In a robot's hollow joint a plastic cable sleeve turns slowly inside a motor shaft that runs at 4800 rpm. The sleeve's far end needs steadying, or it could touch the shaft.

Neighbours, all on the joint axis:
- Sleeve: 32.8 mm outside, turning at up to 350°/s. The shaft's bore is 35 mm.
- Encoder head, to which this part is fixed: a spigot of 41 mm, 1.5 mm high, and three M3 screws on a 62 mm circle.
- The encoder's socket lies midway between two of the screws, from radius 26 outward. Its cable leaves to the rear and must stay free.
- The sleeve ends 6 mm behind the encoder's rear face and should pass right through.

Dry running, no maintenance. 400 a year.

The gap to guard is (35 − 32.8) / 2 = 1.1 mm. A 33 mm bore leaves the sleeve 0.1 mm a side, so it meets the guide long before the shaft. At 350°/s the sleeve rubs at only 0.1 m/s, which plastic on aluminium stands dry.

The bore must be true to the axis, so a 41 mm recess, 1.6 mm deep, fits over the encoder's spigot; the screws only clamp. Both diameters are bored from the same side.

The outline is laser cut from 4.76 mm 6061 plate, thin enough for the sleeve to pass through by 1.2 mm. It is a disc of radius 26 with three ears for the screws. Between the ears it stays inside the encoder's socket, so plug and cable are free.

The model, in FreeCAD:

```python
"""Sleeve guide 32. The cable sleeve's free end turns in it with 0.1 a side, well short of the gap to the fast shaft. z = 0 is the guide's own rear face; its top, at z = 4.76, lies on the encoder's rear face."""

import math
import FreeCAD as App
import Part
from FreeCAD import Vector

LEAD_IN = 0.5
CLEAR = {3: 3.4, 4: 4.5, 5: 5.5, 6: 6.6, 8: 9, 10: 11}

bearing = (6808, 40, 52)  # number, bore, outside
shaft_bore = 35
sleeve = (33, 29)  # outside, bore
encoder_r = bearing[1] / 2 + 8

REGISTER = 1.5
GUIDE_T = 4.76


def sin(a):
    return math.sin(math.radians(a))


def cos(a):
    return math.cos(math.radians(a))


def polar(r, a):
    return Vector(r * cos(a), r * sin(a), 0)


def circle_of(pcd, count, first=0.0):
    return [polar(pcd / 2, first + 360 * k / count) for k in range(count)]


def hull(circles):
    """The face that a band takes round circles (centre, radius), listed anticlockwise."""
    pairs = list(zip(circles, circles[1:] + circles[:1]))
    normals = [math.degrees(math.atan2((b - a).y, (b - a).x) - math.acos((ra - rb) / (b - a).Length)) for (a, ra), (b, rb) in pairs]
    edges = []
    for k, ((a, ra), (b, rb)) in enumerate(pairs):
        start = normals[k - 1]
        sweep = (normals[k] - start) % 360
        end = a + polar(ra, normals[k])
        edges.append(Part.Arc(a + polar(ra, start), a + polar(ra, start + sweep / 2), end).toShape())
        edges.append(Part.LineSegment(end, b + polar(rb, normals[k])).toShape())
    return Part.Face(Part.Wire(edges))


def bore(z, d, depth, lead_in=LEAD_IN):
    """A bore down from height z, with a lead-in."""
    hole = Part.makeCylinder(d / 2, depth - lead_in, Vector(0, 0, z - depth))
    mouth = Part.makeCone(d / 2, d / 2 + lead_in, lead_in, Vector(0, 0, z - lead_in))
    return hole.fuse(mouth)


encoder_points = circle_of(2 * encoder_r + 6, 3)
guide_spigot = shaft_bore + 6
floor = GUIDE_T - REGISTER - 0.1

guide_outline = hull([circle for p in encoder_points for circle in ((p, 4), (Vector(0, 0, 0), encoder_r - 2))])

result = guide_outline.extrude(Vector(0, 0, GUIDE_T))
result = result.cut(bore(GUIDE_T, guide_spigot, GUIDE_T - floor, lead_in=0.3))
result = result.cut(bore(floor, sleeve[0], floor))
for p in encoder_points:
    result = result.cut(Part.makeCylinder(CLEAR[3] / 2, GUIDE_T, p))

Part.show(result)
```
